- Keeps a shaft's seal pack in its recess, against the gas in the crank housing of an SF6 circuit breaker.
- Datum: the housing's machined boss face, 108 mm across, concentric with the shaft.
- The recess is 56 mm in diameter and 12 mm deep; the V-ring pack, 40 x 56 x 12 mm, fills it flush with the face.
- The shaft is 40 mm in diameter, passes through, and turns 80° at each operation. It must not be touched.
- Four M5 threads, 12 mm deep, lie on a 94 mm circle at 45° to the housing's axes.
- A lever on the shaft sweeps across the boss, 10 mm in front of the face.
- Gas at 5 bar, at most 11 bar when the rupture disc opens: 1.1 MPa x 1206 mm² = 1.3 kN on the pack.
- Damp outdoor air on the outside.
- 900 a year.

A flat ring is enough here, because the recess already locates the seal. I cut it from 6 mm stainless 304 by laser. It stands in damp air beside a turning shaft, and bare stainless has no coating that could flake into the seal.

The bore is 41 mm, so the ring clears the shaft by 0.5 mm all round and still backs nearly the whole width of the pack. The outside matches the 108 mm boss and leaves metal around the screw heads on their 94 mm circle.

The lever decides the screws. It passes 10 mm from the boss, so 4 mm remain in front of the ring, and an M5 cap head is 5 mm high. The four holes are therefore countersunk and the heads lie flush. The countersink takes about 2.9 mm of the thickness, which leaves 3.1 mm under the head.

Each screw carries a quarter of 1.3 kN, or 23 MPa on its 14.2 mm².

The model, in OpenSCAD:

```openscad
// Seal gland.

$fn = 192;

eps = 0.01;

function polar(r, angle) = [r * cos(angle), r * sin(angle)];

function circle_of(d, count, start = 0) =
    [for (k = [0 : count - 1]) polar(d / 2, start + k * 360 / count)];

CLEAR = [[4, 4.5], [5, 5.5], [6, 6.6], [8, 9], [10, 11], [12, 13.5], [16, 18], [20, 22]];
GLAND_D = 108;
GLAND_T = 6;
GLAND_SCREWS = circle_of(94, 4, 45);

module bore(d, length) {
    translate([0, 0, -eps])
        cylinder(d = d, h = length + 2 * eps);
}

// Holes for countersunk screws through a plate that lies from z = 0 to t.
module countersink(m, t, points) {
    for (p = points)
        translate(p) {
            bore(lookup(m, CLEAR), t);
            translate([0, 0, t - 1.12 * m])
                cylinder(r1 = 0, r2 = 1.12 * m + eps, h = 1.12 * m + eps);
        }
}

difference() {
    cylinder(d = GLAND_D, h = GLAND_T);
    bore(41, GLAND_T);
    countersink(5, GLAND_T, GLAND_SCREWS);
}
```
